- Holds a small air cylinder in line above a glue valve, on a tool plate. The valve body must come away downward for cleaning and return to the same place.
- Datum: the valve's axis, z = 0 on the cylinder's lower face, y toward the tool plate.
- Cylinder: 27.5 mm square, 6 mm rod, M4 threads on a 16 mm square. It pushes with 68 N and pulls with 51 N.
- Valve body: 24 mm wide in y, left face at x −24.5, from z −88 up to a stop at −52. M4 threads in that face at z −59 and −80.
- Tool plate: face at y 26.06. M4 screws at x −27.5, z −19 and −44; 4 mm pins at z −7 and −53.
- The rod's coupling and stem work between z 0 and −52.
- 60 a year; glue drips are wiped off with solvent.

An inverted L leaves the front and right side open for the coupling and the glue hose. It is milled from 6061 plate and anodised, with both legs 9 mm thick and 40 mm deep.

A groove 1.5 mm deep and 24.06 mm wide guides the valve body up to a shoulder at z −52. That leaves 0.06 mm of play, so the body returns to its place without setting. The groove's mouth is flared for entry, and its upper corners are cut back so that the body seats on the shoulder.

A 7 mm hole passes the rod. On the tool plate's side, a reamed hole and a slot fit the two pins, so small errors in their spacing do no harm.

The cylinder's 68 N push bends the upright: 68 x 28 / (35.5 x 7.5² / 6) = 6 MPa at the groove. Stiffness and the metal round the M4 threads set the thickness, not strength.

The model, in CadQuery:

```python
"""Valve frame. The brief's datum lies at x = 5, y = -42, z = -161 here; the axes point the same way."""

import cadquery as cq

PLATE_T = 7.94
THREAD_PITCH = {2: 0.4, 3: 0.5, 4: 0.7, 5: 0.8, 6: 1.0, 8: 1.25}
TAP_DRILL = {2: 1.6, 3: 2.5, 4: 3.3, 5: 4.2, 6: 5.0, 8: 6.8}
CLEARANCE = {2: 2.4, 3: 3.4, 4: 4.5, 5: 5.5, 6: 6.6, 8: 9.0}
LEAD_IN = 0.4
PIN = (4, 10)
PIN_PLAY = 0.03
HEAD_T = 8
TOOL_FACE = -HEAD_T - PLATE_T
VALVE_X = 5
VALVE_Y = -42
FRAME_X, FRAME_TOP, FRAME_FOOT, FRAME_BAR, FRAME_FRONT, FRAME_SCREW_Z = (-27, 19), -161, -249, 9, -56, (-180, -205)
FRAME_PIN_Z, FRAME_GROOVE, GROOVE_PLAY = (-214, -168), 1.5, 0.06  # the valve body slides up a groove to its shoulder
VALVE_BODY_W = 24
VALVE_LUG = (-8, -213)
VALVE_KNOB_Z = -220
VALVE_SCREW_Z = -241
SMALL_CYLINDER_SCREWS = (16, 16)


def whole(half):
    """An outline from its half on the positive side of the first coordinate."""
    return half + [(-u, v) for u, v in reversed(half)]


(left, right), half, shoulder = FRAME_X, (VALVE_BODY_W + GROOVE_PLAY) / 2, VALVE_LUG[1]

# The angle bar
frame = (
    cq.Workplane("XZ", origin=(0, TOOL_FACE, 0))
    .polyline([
        (left, FRAME_FOOT),
        (left + FRAME_BAR, FRAME_FOOT),
        (left + FRAME_BAR, FRAME_TOP - FRAME_BAR),
        (right, FRAME_TOP - FRAME_BAR),
        (right, FRAME_TOP),
        (left, FRAME_TOP),
    ])
    .close()
    .extrude(TOOL_FACE - FRAME_FRONT)
)
inner_corner = (left + FRAME_BAR, (TOOL_FACE + FRAME_FRONT) / 2, FRAME_TOP - FRAME_BAR)
frame = frame.edges("|Y").edges(cq.selectors.NearestToPointSelector(inner_corner)).fillet(6.5)
frame = frame.edges("|Y and <X and >Z").fillet(1)

# Cylinder bore and its screws, from the top
frame = (
    frame.faces(">Z").workplane(origin=(VALVE_X, VALVE_Y, FRAME_TOP))
    .hole(7, FRAME_BAR)
    .faces(">Z").workplane(origin=(VALVE_X, VALVE_Y, FRAME_TOP))
    .rarray(*SMALL_CYLINDER_SCREWS, 2, 2)
    .hole(CLEARANCE[4], FRAME_BAR)
)

# Valve screws, through the upright
valve_screws = (
    cq.Workplane("YZ", origin=(left, VALVE_Y, 0))
    .pushPoints([(0, z) for z in (VALVE_KNOB_Z, VALVE_SCREW_Z)])
    .circle(CLEARANCE[4] / 2)
    .extrude(FRAME_BAR)
)
frame = frame.cut(valve_screws)

# Blind threads; the tap drill goes three pitches further
back = cq.Workplane("XZ", origin=(left + FRAME_BAR / 2, TOOL_FACE, 0))
screw_spots = [(0, z) for z in FRAME_SCREW_Z]
threads = back.pushPoints(screw_spots).circle(4 / 2).extrude(9.5)
tap_drills = back.pushPoints(screw_spots).circle(TAP_DRILL[4] / 2).extrude(9.5 + 3 * THREAD_PITCH[4])
frame = frame.cut(threads).cut(tap_drills)

# For two pins: a reamed hole, and a slot that points at it
pin_d, pin_depth = PIN[0], PIN[1] / 2 + 1
seat_r = (pin_d + PIN_PLAY) / 2
seat = back.center(0, FRAME_PIN_Z[0]).circle(seat_r).extrude(pin_depth)
lead_in = cq.Solid.makeCone(
    seat_r + LEAD_IN, seat_r, LEAD_IN,
    cq.Vector(left + FRAME_BAR / 2, TOOL_FACE, FRAME_PIN_Z[0]), cq.Vector(0, -1, 0),
)
pin_slot = (
    back.center(0, FRAME_PIN_Z[1])
    .rect(pin_d + PIN_PLAY, pin_d + 2)
    .extrude(pin_depth)
    .edges("|Y").fillet(0.45 * pin_d)
)
frame = frame.cut(seat).cut(cq.Workplane(obj=lead_in)).cut(pin_slot)

# Groove for the valve body, open at the foot
groove = (
    cq.Workplane("YZ", origin=(left + FRAME_BAR, VALVE_Y, 0))
    .polyline(whole([
        (half + 0.6, FRAME_FOOT - 5),
        (half + 0.6, FRAME_FOOT),
        (half, FRAME_FOOT + 2),
        (half, shoulder + 3),
        (half - 4.6, shoulder + 3),
        (half - 4.6, shoulder),
    ]))
    .close()
    .extrude(-FRAME_GROOVE)
    .edges("|X and >Z").fillet(2.1)
)
frame = frame.cut(groove)

result = frame
```
